The turning head of a pipe cutter runs in this body, which also passes 8 bar of air into its shaft. Measured forward from the front face of the bulkhead behind it, whose 50 mm spigot enters by 5 mm and is sealed by a 50 × 1.5 O-ring, come a slip ring (36.95 mm outside, 0.5 to 6.5 mm), a 35 mm thrust washer (up to 10.2), the shaft's air hole (16.5), a 42 × 9 ball bearing (from 23) and a 48 × 4 lip seal (from 33). The shaft is 25 mm, and 42 mm under the lip seal. A ferrule on the spigot lies with its lip against this body's rear end. Four M3 screws come from behind on a 21.8 mm radius, at 50, 140, 220 and 310°, and the air through a 3 mm hole on 22 mm, at 270°, sealed by a 3 × 1 O-ring; the angles run from the top, counter-clockwise as seen from the front. The bearing takes 1.2 kN across and 400 N from the front at the rated feed, 2.6 kN and 900 N at the peak; a pull of 500 N goes to the washer. Outside 60 mm at most, under water. 150 a year.

Everything here lies round one axis, so I turn it from 303 bar, 60 mm across and 42 mm long, and bore it in steps.

The bearing's load turns with the shaft and would make a loose outer ring creep, so its seat is tight, 41.98 mm. A shoulder behind it takes the feed. The pull goes to a flat face behind the air passage, where the washer runs. Between the two, a land of 25.2 mm bore has three grooves: the middle one leads the air round the shaft, and an O-ring lies on each side of it.

The air comes in lengthwise. A hole drilled from outside joins it to the middle groove, and an M3 plug shuts its mouth. At the rear, a 50.05 mm bore centres the bulkhead, with a 52.3 mm recess for the O-ring. The wall is 9 mm at the bearing and 6 at the lip seal, ample for the peak of 2.6 kN.

The part in CadQuery (millimetres):

```python
"""Rotary housing. Its z runs forward from its rear end, 5 mm behind the bulkhead's front face, and x points to the top.

Names in _AT are stations along the whole cutter, on which this rear end lies at 978."""

import math
import cadquery as cq

BODY_D = 60
LARGE_SPIGOT = 50
MIDDLE_AT = 599
HOUSING_AT, HOUSING_L = 978, 42
MIDDLE_WEB = 34
LINK_FOOT_L = 30
LINK_FOOT_SEAT = 7
CARDAN_L = 40
BARREL_L = 149
BARREL_SEAT = 10
ROD_HEAD_T = 3
BRIDGE_T = 4
BRIDGE_POST_L = 50
MIDDLE_FACE = MIDDLE_AT + MIDDLE_WEB
LINK_FOOT_AT = MIDDLE_FACE - LINK_FOOT_SEAT
LINK_AT = LINK_FOOT_AT + LINK_FOOT_L
BARREL_AT = LINK_AT + CARDAN_L - BARREL_SEAT
ROD_HEAD_AT = BARREL_AT + BARREL_L
BRIDGE_AT = ROD_HEAD_AT + ROD_HEAD_T + CARDAN_L
BULKHEAD_AT = BRIDGE_AT + BRIDGE_T + BRIDGE_POST_L
BULKHEAD_L = 51
SHAFT_D = 25
SLIP_RING_D = 37
THRUST_AT = 992.2
THRUST_T = 1
THRUST_PLAY = 0.1
BEARING_AT, BEARING_D, BEARING_W = 1006, 42, 9  # 6905: the rated feed puts 1.2 kN across it, the peak 2.6
BEARING_SEAT = BEARING_D - 0.02
GALLERY_AT, GALLERY_R = 999.5, 22
LAND_D = 42
SEAL_D = 48
TIE_R, TIE_ANGLES = 21.8, (50, 140, -140, -50)
COARSE = {2: 0.4, 2.5: 0.45, 3: 0.5, 4: 0.7, 5: 0.8, 6: 1, 8: 1.25, 10: 1.5}


def polar(r, angle, z=0):
    return (r * math.cos(math.radians(angle)), r * math.sin(math.radians(angle)), z)


def turned(points):
    """A round piece about z from its half section as (radius, z)."""
    return cq.Workplane("XZ").polyline(points).close().revolve(360, (0, 0, 0), (0, 1, 0))


def bore(d, depth):
    """A drilled hole with its mouth at the origin, running along z to a conical tip."""
    return turned([(0, 0), (d / 2, 0), (d / 2, depth), (0, depth + 0.3 * d)])


def tapped(d, length, depth=None):
    pitch = COARSE[d]
    core = round((d - pitch) * 20) / 20
    return bore(core, depth or length + 3 * pitch).union(cq.Workplane("XY").circle(d / 2).extrude(length))


def corners_in(outside, inside):
    """Half of a round piece as (radius, z). Rows are (diameter, z) or (diameter, z, chamfer), both lists with z rising."""
    rows = [*outside, *inside[::-1]]
    spots = [cq.Vector(row[0] / 2, row[1]) for row in rows]
    corners = []
    for k, (row, spot) in enumerate(zip(rows, spots)):
        beside = (spots[k - 1], spots[(k + 1) % len(spots)])
        corners += [spot + (other - spot).normalized() * row[2] for other in beside] if len(row) > 2 else [spot]
    return [(corner.x, corner.y) for corner in corners]


def groove(d, root, middle, width):
    return [(d, middle - width / 2), (root, middle - width / 2), (root, middle + width / 2), (d, middle + width / 2)]


GALLERY_ANGLE = -90
HOUSING_PILOT, GALLERY_SEALS = BULKHEAD_AT + BULKHEAD_L - HOUSING_AT, (GALLERY_AT - 3.7, GALLERY_AT + 3.7)
HOUSING_SEAL_D, HOUSING_SEAL_W, PASSAGE_SEAT = 52.3, 2, 0.8  # O-ring 50 x 1.5; the ferrule's lip closes the groove

z = lambda station: station - HOUSING_AT
land, rear, front, end = SHAFT_D + 0.2, z(THRUST_AT + THRUST_T + THRUST_PLAY), z(BEARING_AT), z(BEARING_AT + BEARING_W)
inside = [(HOUSING_SEAL_D, 0, 0.3), (HOUSING_SEAL_D, HOUSING_SEAL_W), (LARGE_SPIGOT + 0.05, HOUSING_SEAL_W), (LARGE_SPIGOT + 0.05, HOUSING_PILOT),
          (SLIP_RING_D, HOUSING_PILOT, 0.4), (SLIP_RING_D, rear), (land, rear),
          *groove(land, 28.3, z(GALLERY_SEALS[0]), 2.65), *groove(land, 28.3, z(GALLERY_AT), 2.65), *groove(land, 28.3, z(GALLERY_SEALS[1]), 2.65),
          (land, front - 0.5), (BEARING_D - 5, front - 0.5), (BEARING_D - 5, front), (BEARING_SEAT, front), (BEARING_SEAT, end, 0.4),
          (LAND_D + 2, end), (LAND_D + 2, HOUSING_L - 4), (SEAL_D, HOUSING_L - 4), (SEAL_D, HOUSING_L, 0.5)]
housing = turned(corners_in([(BODY_D, 0, 0.4), (BODY_D, HOUSING_L, 0.4)], inside))

# tie screws
for a in TIE_ANGLES:
    housing = housing.cut(tapped(3, 10.5).translate(polar(TIE_R, a, HOUSING_PILOT)))

# passage with its seat, and the plugged cross hole from the gallery
passage = bore(3, 18).union(cq.Workplane("XY").circle(5 / 2).extrude(PASSAGE_SEAT))
housing = housing.cut(passage.translate(polar(GALLERY_R, GALLERY_ANGLE, HOUSING_PILOT)))
gallery_plug = tapped(3, 5, 16.5).rotate((0, 0, 0), (1, 0, 0), -90)
housing = housing.cut(gallery_plug.translate(polar(BODY_D / 2, GALLERY_ANGLE, z(GALLERY_AT))))

result = housing
```
